Front upper cover of a small folding quadcopter. Millimetres: x sideways, y aft of centre, z up from the pods' soles.

- Lower shell: seam at z 27, outline (±30, -80), (±31.8, -62), (±33.3, -36), (±26, -24); stubs 20 wide, narrowing to 18.6 at the posts.
- Canopy: joint from the waist to (±16, -39.7) and across, 0.3 gap.
- Nose band: fills the front below z 38.7 at (±16.7, -96), 36.8 at y -81.5.
- 1.7 mm screws from below: at (±26, -39) through recesses 3.8 wide, 1 deep; at (±21, -72.5) through ears with tops at z 28.
- Arm posts at (±51.8, -64.7), tops at z 31.6, recessed 3.5 wide, 0.9 deep, for 1.7 x 7 screws from above. Arms 15.2 wide swing 136° beneath, toward the waist; each lifts 0.73 N at 50 mm. A notch in each arm's top, above z 29.6 and from 7.7 mm off the post's axis outward, takes a stop at 47° to the arm's line when it is open.
- Camera trunnions, 4 mm, at y -83, z 21, x ±9 to ±12.8: keep them seated. The camera's tab, at x -2 to -6, reaches 8.6 aft of their axis and rises as the camera tilts: stop it at 45°.
- Folded propellers pass at z 52.
- 200,000 a year.

The hood closes the nose, caps two arm pivots and keeps the camera down, all from one side, so I mould it in ABS in a plain two-plate tool.

Walls are 1 mm, with 1.2 mm at the flanks where a hand grips. Outer sides have 2° of draft. The windows in which the arms swing lean 3°, so the mould halves shut there without slides.

Each stub top ends in a lug. A boss under it comes down to z 31.6 and meets the post, with a tapered spigot 0.8 mm long that centres the lug in the post's recess. The pivot screw's head sinks into a well, out of the way. Lift pushes the arm up against this lug. A nib under the lug's rim lies in the arm's notch and stops the open arm.

The screw bosses at (±26, -39) enter their recesses by 1 mm and so locate the hood. The front pair stops at z 28, on the ears. Ribs tie all four to the flanks. Two fingers hang from the roof and end 0.2 mm over the camera's trunnions. A third stops the camera's tab at 45°. The crown stays below z 50, under the folded blades.

CAD program (build123d, mm):

```python
"""Hood."""

from functools import cache
from math import atan2, copysign, cos, degrees, radians, sin, tan
from build123d import *

ROTOR_XY = 93
ARM_LONG = 50  # fold axis to rotor axis
ARM_ANGLE = 34.5  # from the x axis
PIVOT_X = ROTOR_XY - ARM_LONG * cos(radians(ARM_ANGLE))
PIVOT_Y = ROTOR_XY - ARM_LONG * sin(radians(ARM_ANGLE))
CORNERS = {"front left": (1, -1), "rear left": (1, 1), "rear right": (-1, 1), "front right": (-1, -1)}
SEAM = 27  # all shells part at this height
WALL, FLANK_WALL, DECK_WALL = 1, 1.2, 1.6  # thicker where a hand grips the body, and over the battery's latch
DRAFT = 2
RIB_DRAFT = 0.7
SHUT_DRAFT = 3  # of a window's edges, along which the mould's halves shut on each other
FILLET = WALL / 2
GAP = 0.1
PLAY = 0.2
PILOT_DRAFT, PILOT_DEEP = 0.6, 14
BIG_PILOT = 1.4
BIG_CLEAR = 1.9
ROOF = [(-100, 16.6, 39, 0.4, 0.3), (-80, 16.3, 43.6, 0.8, 0.42), (-60, 16, 46.6, 1.1, 0.55), (-40, 16, 48.2, 1.3, 0.6),
        (-20, 15.8, 48.4, 1.3, 0.58), (0, 15.4, 47.6, 1.2, 0.58), (26, 14.8, 45.5, 0.9, 0.56), (54, 13.6, 41.2, 0.5, 0.56)]
SPINE_FROM, SPINE_STEP = -32, 1.4  # behind this y the crown stands ever more proud of the shoulders
NOSE, CHEEK, WAIST = (16.7, -96), (30, -80), (26, -24)
FLANK = [CHEEK, (31.8, -62), (33.3, -36), WAIST, (25.2, 39), (13, 52)]
RAMP = [(45, 44), (51, 38)]  # y, z: the roof runs down to the tail deck
TAIL_HALF, TAIL_Y, TAIL_TOP, TAIL_DRAFT = 16.2, 60.5, 37.4, 10
HOOD_EDGE = (16, -39.7)  # the seam between hood and canopy runs across to here, then out to the waist
HOOD_GAP = 0.3
CHIN_HALF = 14.8
CHIN_FRONT = -87.5
CHIN_Z = 17.4
BAND_END = -81.5
BROW = [(NOSE[1], 38.7), (BAND_END, 36.8)]  # y, z: the nose band's top edge
BAND_SCREW = (21, -72.5)
SHELL_SCREWS = [BAND_SCREW, (26, -39), (19.6, -16), (19.6, 21)]
BOSS_D = 3.6
BOSS_SPIGOT = 1  # hood, canopy and nose band reach this deep into the lower shell's bosses
LUG_R, STUB_ROOT_HALF, STUB_LONG, STUB_TOP, STUB_EDGE = 9.3, 10.7, 48, 36, 1.3
FORK_LOW, FORK_HIGH = 22.7, 31.6  # the arm swings between these heights, up against the top lug
WINDOW_IN, WINDOW_OUT = 23.5, 4  # how far the fork is open, toward the waist and away from it
PIVOT_WELL, PIVOT_BOSS_D, PIVOT_SEAT = 4.2, 6.6, 33.3
PIVOT_SPIGOT_D, PIVOT_SPIGOT_L = 3.4, 0.8  # centres the top lug in the post
STOP_R, STOP_FROM, STOP_TO, STOP_Z = 7.8, 47, 76, 29.8  # the nib that lies in the arm's notch when it is open
SQUEEZE = 0.2
CAMERA_Y, CAMERA_Z, CAMERA_TILT = -83, 21, 45
BARREL_HALF = 9
TRUNNION_D = 4
CAMERA_CORD = 1
CAMERA_TAB_X = (2, 6)
CAMERA_TAB_R = 8.6
BUTTON_Y = -34
BUTTON_R = 4.6
BUTTON_NECK = 5.6
BOARD_TOP = 31


def slope(angle):
    return tan(radians(angle))


def polar(r, angle, u=0):
    return u + r * cos(radians(angle)), r * sin(radians(angle))


def both_sides(points):
    return [(side * x, y) for x, y in points for side in (1, -1)]


def arm_place(corner):
    sx, sy = CORNERS[corner]
    return Pos(sx * PIVOT_X, sy * PIVOT_Y) * Rot(0, 0, degrees(atan2(sy * sin(radians(ARM_ANGLE)), sx * cos(radians(ARM_ANGLE)))))


def hand(corner):
    """+1 where the arm folds clockwise and its rotor turns anticlockwise, seen from above."""
    return CORNERS[corner][0] * CORNERS[corner][1]


def plan(points, z, inset=0):
    """A symmetric outline at height z, from the corners of its +x half."""
    with BuildSketch(Plane.XY.offset(z)) as sketch:
        Polygon(*points, *[(-x, y) for x, y in reversed(points)], align=None)
        if inset:
            offset(amount=-inset, kind=Kind.INTERSECTION)
    return sketch.sketch


def block(x0, x1, y0, y1, z0, z1, draft=0):
    """A rib or pocket with these sides at z0, narrowing toward z1."""
    with BuildPart() as part:
        with BuildSketch(Plane.XY.offset(z0)):
            with Locations(((x0 + x1) / 2, (y0 + y1) / 2)):
                Rectangle(abs(x1 - x0), abs(y1 - y0))
        if draft:
            with BuildSketch(Plane.XY.offset(z1)):
                with Locations(((x0 + x1) / 2, (y0 + y1) / 2)):
                    Rectangle(*(abs(size) - 2 * abs(z1 - z0) * slope(draft) for size in (x1 - x0, y1 - y0)))
            loft(ruled=True)
        else:
            extrude(amount=z1 - z0)
    return part.part


def peg(d, z0, z1, draft=0, at=(0, 0)):
    """A boss or core pin of diameter d at z0, narrowing toward z1."""
    with BuildPart() as part:
        with BuildSketch(Plane.XZ):
            Polygon((0, z0), (d / 2, z0), (d / 2 - abs(z1 - z0) * slope(draft), z1), (0, z1), align=None)
        revolve(axis=Axis.Z)
    return part.part.moved(Location(at))


def sector(r0, r1, a0, a1, z0, z1, draft=0):
    """Part of a ring, with these sizes at z0, narrowing toward z1."""
    with BuildPart() as part:
        with BuildSketch(Plane.XY.offset(z0)):
            Polygon((0, 0), *[polar(2 * r1, min(a0, a1) + k * abs(a1 - a0) / 3) for k in range(4)], align=None)
            Circle(r1, mode=Mode.INTERSECT)
            Circle(r0, mode=Mode.SUBTRACT)
        extrude(amount=z1 - z0, taper=draft)
    return part.part


def across(points, half, x=0):
    """A side profile (y, z), drawn across the body to both sides of x."""
    with BuildPart() as part:
        with BuildSketch(Plane.YZ.offset(x)):
            Polygon(*points, align=None)
        extrude(amount=half, both=True)
    return part.part


def corners(shape, hollow=True, turn=50):
    """The edges at which two faces meet in a hollow corner, or a proud one, of more than turn degrees."""
    beside = {}
    for face in shape.faces():
        for edge in face.edges():
            beside.setdefault(edge, []).append(face)
    normals = {edge: [face.normal_at(edge @ 0.5) for face in faces] for edge, faces in beside.items() if len(faces) == 2}
    return [edge for edge, (a, b) in normals.items() if a.get_angle(b) > turn and (a.cross(edge % 0.5).dot(b) > 0) == hollow]


def boss(d, floor, top, at=(0, 0), radius=FILLET):
    """A boss of diameter d at its top, with draft and a rounded root, on a floor or under a ceiling."""
    root, sunk = d / 2 + abs(top - floor) * slope(RIB_DRAFT), floor - copysign(WALL / 2, top - floor)
    with BuildPart() as part:
        with BuildSketch(Plane.XZ) as section:
            Polygon((0, sunk), (root + radius, sunk), (root + radius, floor), (root, floor), (d / 2, top), (0, top), align=None)
            fillet(section.vertices().sort_by_distance((root, floor, 0))[0], radius)
        revolve(axis=Axis.Z)
    return part.part.moved(Location(at))


@cache
def roof(depth=0):
    """All that lies more than depth under the crowned, creased roof."""
    edge, base = 38, 15
    with BuildPart() as part:
        for y, half, crease, crown, fall in ROOF:
            z = crease - 1.12 * depth
            eaves = z - fall * (edge - half)
            with BuildSketch(Plane.XZ.offset(-y)):
                with BuildLine():
                    ThreePointArc((-half, z), (0, z + crown), (half, z))
                    Polyline((half, z), (edge, eaves), (edge, base), (-edge, base), (-edge, eaves), (-half, z))
                make_face()
        loft()
        for side in (1, -1):
            for y, half, crease, _, fall in ROOF:
                z, step = crease - 1.12 * depth, SPINE_STEP * (y - SPINE_FROM) / (ROOF[-1][0] - SPINE_FROM)
                corners = [(half - depth - 0.8, z + 3), (half - depth + 0.2, z - step + depth * fall / 3), (edge + 1, z - fall * (edge + 1 - half) - step / 2), (edge + 1, z + 3)]
                with BuildSketch(Plane.XZ.offset(-y)):
                    Polygon(*[(side * x, height) for x, height in corners][::side], align=None)
            loft(mode=Mode.SUBTRACT)
    return part.part


@cache
def stub(end, inset=0):
    """Half a stub, from the seam up or down to the height end."""
    way = 1 if end > SEAM else -1
    flare = degrees(atan2(STUB_ROOT_HALF - LUG_R, STUB_LONG))
    with BuildPart() as part:
        with BuildSketch(Plane.XY.offset(SEAM)):
            with BuildLine():
                lug = CenterArc((0, 0), LUG_R - inset, flare - 90, 180 - 2 * flare)
                Polyline(lug @ 1, *[(-STUB_LONG, side * (lug @ 1).Y + side * (STUB_LONG + (lug @ 1).X) * slope(flare)) for side in (1, -1)], lug @ 0)
            make_face()
        extrude(amount=end - SEAM - way * inset, taper=DRAFT)
        chamfer(part.faces().sort_by(Axis.Z)[-1 if way > 0 else 0].edges(), STUB_EDGE - 0.6 * inset)
    return part.part


@cache
def top_body(inset=0):
    """The body above the seam; with an inset, the room in it."""
    (y0, z0), (y1, z1) = RAMP
    with BuildPart() as part:
        extrude(plan([NOSE, *FLANK], SEAM, inset * FLANK_WALL / WALL), 25, taper=DRAFT)
        add(roof(inset), mode=Mode.INTERSECT)
        add(across([(y0 - 5, z0 + 5 - 1.4 * inset), (y1 + 5, z1 - 5 - 1.4 * inset), (y1 + 5, z0 + 5)], 40), mode=Mode.SUBTRACT)
        extrude(plan([(TAIL_HALF, 36), (TAIL_HALF, TAIL_Y)], SEAM, inset), TAIL_TOP - SEAM - inset * DECK_WALL / WALL, taper=TAIL_DRAFT)
        with Locations(*map(arm_place, CORNERS)):
            add(stub(STUB_TOP, inset))
    return part.part


@cache
def fork(side):
    """The opening between a stub's lugs, in which the arm swings; it is widest at the seam."""
    reach = LUG_R + 3
    with BuildPart() as part:
        for end in (FORK_LOW, FORK_HIGH):
            add(block(-WINDOW_IN, reach, 0, -side * reach, end, SEAM, -SHUT_DRAFT))
            add(block(-WINDOW_OUT, reach, -reach, reach, end, SEAM, -SHUT_DRAFT))
    return part.part


def under_brow(gap=0):
    """The room that the nose band takes out of the hood."""
    (y0, z0), (y1, z1) = BROW
    ahead, lean = 14, (z1 - SEAM + 1) * slope(SHUT_DRAFT)
    return across([(y0 - ahead, SEAM - 1), (y1 + gap + lean, SEAM - 1), (y1 + gap, z1 + gap), (y0 - ahead, z0 + gap + ahead * (z0 - z1) / (y1 - y0))], CHEEK[0] + ahead)


def hood_side(shift):
    """All ahead of the seam between hood and canopy, which cuts the flank square."""
    (x0, y0), (x1, y1) = HOOD_EDGE, WAIST
    with BuildPart() as part:
        extrude(plan([(80, -110), (80, y1), (x1 - FLANK_WALL - 0.6, y1), (x0, y0)], 0, -shift), 60)
    return part.part


def button_outline(grow, z):
    with BuildSketch(Plane.XY.offset(z)) as sketch:
        with Locations((0, BUTTON_Y)):
            Circle(BUTTON_R + grow)
            Rectangle(BUTTON_NECK + 2 * grow, BUTTON_Y - HOOD_EDGE[1] - GAP + grow, align=(Align.CENTER, Align.MAX))
    return sketch.sketch


CAMERA_GAP = BARREL_HALF + CAMERA_CORD * (1 - SQUEEZE) - GAP  # half the lower shell's opening for the camera, with a squeezed O-ring at each end of the barrel
SEAT_R = (TRUNNION_D + PLAY) / 2
CAMERA_STOP = Vector(0, CAMERA_TAB_R, 0).rotate(Axis.X, CAMERA_TILT) + Vector(0, CAMERA_Y, CAMERA_Z)
BUTTON_SEAT = 46.4  # underside of the collar round the button


@cache
def top_shell():
    """Hood and canopy before the seam parts them."""
    with BuildPart() as inside:
        for at in both_sides(SHELL_SCREWS):
            foot = SEAM + WALL if at[1] == BAND_SCREW[1] else SEAM - BOSS_SPIGOT
            add(peg(BOSS_D, foot, 52, -RIB_DRAFT, at))
            add(block(at[0], copysign(FLANK[2][0], at[0]), at[1] - 0.55, at[1] + 0.55, BOARD_TOP, 52, -RIB_DRAFT))  # ties the boss to the flank
            add(peg(BIG_PILOT, foot, foot + PILOT_DEEP, PILOT_DRAFT, at) & roof(WALL), mode=Mode.SUBTRACT)
        with Locations(*map(arm_place, CORNERS)):
            add(boss(PIVOT_BOSS_D, STUB_TOP - WALL, FORK_HIGH))
            add(peg(PIVOT_SPIGOT_D, FORK_HIGH, FORK_HIGH - PIVOT_SPIGOT_L, 12))
        # two fingers keep the camera's trunnions in their seats, and a third ends its tilt
        for side in (1, -1):
            add(block(side * (CAMERA_GAP + 0.7), side * (CAMERA_GAP + 2.2), CAMERA_Y - 1.85, CAMERA_Y + 1.85, CAMERA_Z + 1.1, 52, -RIB_DRAFT))
        with Locations((0, CAMERA_Y, CAMERA_Z)):
            Cylinder(SEAT_R + GAP, 2 * CHIN_HALF, rotation=(0, 90, 0), mode=Mode.SUBTRACT)
        add(block(-CAMERA_TAB_X[0] - 1.4, -CAMERA_TAB_X[1] + 1.4, CAMERA_STOP.Y - 2, CAMERA_STOP.Y + 1.6, CAMERA_STOP.Z, 52, -RIB_DRAFT))
        extrude(button_outline(PLAY + WALL + GAP, BUTTON_SEAT + 5), -5, taper=1)
        add(block(-8, 8, HOOD_EDGE[1] + HOOD_GAP / 2, HOOD_EDGE[1] - 3, BUTTON_SEAT - 1, 52), mode=Mode.SUBTRACT)
        add(top_body(WALL / 2) + block(-CHEEK[0], CHEEK[0], CHIN_FRONT, TAIL_Y, CHIN_Z, SEAM + 0.5), mode=Mode.INTERSECT)
    with BuildPart() as room:  # the low step beside the spine stays as it is
        add(top_body(WALL))
        fillet([edge for edge in corners(room.part, hollow=False) if edge.center().Z > SEAM + GAP and edge.length < RAMP[0][0] - WAIST[1]], FILLET)
    with BuildPart() as part:
        add(top_body())
        roots = [edge for edge in corners(part.part) if edge.center().Z < STUB_TOP + GAP and edge.length > 2 * STUB_EDGE]
        fillet([edge for edge in roots if edge.center().Y < 0 or edge.center().Z < STUB_TOP - GAP], FILLET)  # of the stubs; the rear ones' tops run on into the deck
        add(room.part, mode=Mode.SUBTRACT)
        add(under_brow(PLAY), mode=Mode.SUBTRACT)
        for corner in CORNERS:
            with Locations(arm_place(corner)):
                add(fork(hand(corner)), mode=Mode.SUBTRACT)
                add(sector(STOP_R + GAP, LUG_R - PLAY, hand(corner) * STOP_FROM, hand(corner) * STOP_TO, STOP_Z, FORK_HIGH + 0.5))
        add(inside.part)
        with Locations(*map(arm_place, CORNERS)):
            add(peg(PIVOT_WELL, PIVOT_SEAT, STUB_TOP + 1, -DRAFT), mode=Mode.SUBTRACT)
            add(peg(BIG_CLEAR, FORK_HIGH - PIVOT_SPIGOT_L, STUB_TOP), mode=Mode.SUBTRACT)
    return part.part


with BuildPart() as hood:
    add(top_shell())
    add(hood_side(-HOOD_GAP / 2), mode=Mode.INTERSECT)

result = hood.part
```
